- The closing plate of a quarter-turn butterfly valve on a vacuum pump's inlet.
- Datum: the point where the stem's axis crosses the gas bore's axis. Heights run along the bore, toward the seat, with the valve shut.
- Stem: a flat blade, 3 mm thick and centred on the datum. An M2.5 x 6 screw comes through it from the side away from the seat.
- Body: bore 17.2 mm up to 0.4 mm height, then a cone that narrows to 13 mm at 4.9 mm.
- A rubber sealing ring is bonded on: 12 mm inside, 14.8 mm outside, from 2.4 to 4.25 mm height. Only this ring may touch the cone.
- Shut, it bears 1 bar from either side, with no leak through the screw's hole.
- Vacuum, water and solvent vapours.
- 3,000 a year.

The disc has to carry a seal, take a screw without a leak, and still swing inside a narrow bore. It is turned from stainless 304, which needs no coating in the vapours.

Its flat underside lies on the blade, 1.5 mm from the axis. A ledge 14.8 mm across and 0.9 mm thick backs the sealing ring from below, and a 12 mm shoulder backs it from inside.

The thread is tapped from below and stays blind, so gas cannot pass along the screw. The crown rises to 7.5 mm to make room for it. The screw engages 6 - 3 = 3 mm, against an air load, inside the 14.1 mm sealing line, of 156 mm² x 0.1 N/mm² = 16 N.

The crown's cone is needed for the swing. A full 12 mm cylinder of that height would reach √(6² + 7.5²) = 9.6 mm from the axis and jam in the bore, whose radius is 8.6 mm. Sloped to 4 mm at the top, the metal stays within 7.8 mm. In the plane across the stem's middle, the body's cone comes no closer than 7.96 mm.

The model, in OpenSCAD:

```openscad
// Valve disc.

$fn = 96;
eps = 0.01;

BLADE_T = 3;
DISC = [[0, 7.5], [2, 7.5], [6, 4.8], [6, 2.4], [7.4, 2.4], [7.4, BLADE_T / 2], [0, BLADE_T / 2]];

// Tapped hole, M2.5
hole_d = 2.5;
hole_depth = 3.7;
pitch = 0.45;

function slope(length, angle) = length * tan(angle);

// A tapped hole from z = 0 upwards, with its pilot drill's conical end.
module tapped_hole(d, depth, pitch) {
    pilot_d = d - pitch;
    pilot_depth = depth + 2 * pitch;
    rotate_extrude()
        polygon([
            [0, -eps],
            [d / 2, -eps],
            [d / 2, depth],
            [pilot_d / 2, depth],
            [pilot_d / 2, pilot_depth],
            [0, pilot_depth + slope(pilot_d / 2, 20)]
        ]);
}

difference() {
    rotate_extrude() polygon(DISC);
    translate([0, 0, BLADE_T / 2]) tapped_hole(hole_d, hole_depth, pitch);
}
```
